The upper rear cover of an outdoor battery cabinet is a shallow steel pan filled with insulation. This part is its inner skin. The cover weighs about 45 kg and hangs on two hooks by this skin while its screws are undone. Heights count from the cover's lower edge, widths from its centre line.

- Close the pan, 957 mm wide inside, whose lower flange is 1.5 mm thick.
- Stay below the roof's skirt, whose edge is at 1,647 mm and whose outer face is level with this skin's inner face.
- Carry a foam seal that runs up to 442 mm out; the skin beyond it gets wet.
- Pass ten screw sleeves of 8 mm: 447 mm out at 116, 586, 1,056 and 1,526 mm, and on the centre line at 21 and 1,635 mm.
- Hang on hooks 5 mm thick, 447 mm out. Their necks' upper faces lie at 1,601 mm, and their noses rise 8 mm higher. Each hook is 22 mm high in all. The necks let the skin come 4.5 mm out before it meets the noses.
- Yearly need: 500.

This skin closes the pan, carries the seal and takes the cover's weight on two hooks. A flat sheet does all three. I laser-cut it from 1.5 mm galvanised steel, because its rim lies outside the seal in the wet and the zinc protects it there without paint.

It is 956 mm wide, which leaves 0.5 mm a side in the pan. It ends at 1,646 mm, 1 mm under the roof's skirt.

The two slots are 9 x 26 mm. Their upper edges rest on the hooks' necks. The cover is first drawn 3 mm out along the necks, so that the skin passes outside the roof's skirt and only the soft seal brushes it. Then, lifted by 9 mm, a slot clears the 22 mm hook by 1 mm above and 3 mm below, and the cover comes off. Each hook bears 45 kg x 9.81 / 2 = 221 N on 5 x 1.5 mm of edge, which is 29 MPa.

The ten screw holes are 12 mm, which gives the sleeves 2 mm of play all round for the scatter of a welded frame.

The part in CadQuery (millimetres):

```python
"""Rear liner. Ends under the roof's skirt; its two slots go over the hooks.
y = 0 is the cover's mid-height, 834.5 mm above its lower edge; y points up."""

import cadquery as cq

FRAME_W = 920
HEIGHT = 2300
SPLIT_Z = 625  # between machine bay and battery bay
SCREW_Z = [275 + 470 * k for k in range(5)]  # panel screws and hinges
SCREW_EDGE = 13
PANEL_T = 1.5
ROOF_SKIRT = 24
PANEL_TOP = HEIGHT - ROOF_SKIRT - 1
LINER_HOLE = 12
LINER_PLAY = 1
DOOR_W = 960
DOOR_Z = (134, 2298)
COVER_GAP = 8
COVER_Z = (SPLIT_Z + COVER_GAP / 2, DOOR_Z[1])
COVER_EDGE_Z = (650, 2264)
HANGER_Z = 2230
HANGER_SLOT = (9, 26)

COVER_H = COVER_Z[1] - COVER_Z[0]
UPPER_MID = sum(COVER_Z) / 2
HANGER_X = (-(FRAME_W / 2 - SCREW_EDGE), FRAME_W / 2 - SCREW_EDGE)
EDGE_HOLES = [(0, z - UPPER_MID) for z in COVER_EDGE_Z]
COVER_HOLES = [(x, z - UPPER_MID) for x in HANGER_X for z in SCREW_Z if COVER_Z[0] < z < COVER_Z[1]]
COVER_HOLES += EDGE_HOLES

# The inner skin, level with the flanges' edges; it carries the gasket
width = DOOR_W - LINER_PLAY - 2 * PANEL_T
bottom = -(COVER_H - LINER_PLAY - 2 * PANEL_T) / 2
top = PANEL_TOP - UPPER_MID

liner = (
    cq.Workplane("XY")
    .box(width, top - bottom, PANEL_T, centered=(True, False, False))
    .translate((0, bottom, 0))
    .faces(">Z")
    .workplane(origin=(0, 0, 0))
    .pushPoints(COVER_HOLES)
    .hole(LINER_HOLE)
)

slots = (
    cq.Workplane("XY")
    .pushPoints([(x, HANGER_Z - HANGER_SLOT[1] / 2 - UPPER_MID) for x in HANGER_X])
    .rect(*HANGER_SLOT)
    .extrude(PANEL_T)
    .edges("|Z")
    .fillet(1)
)

result = liner.cut(slots)
```
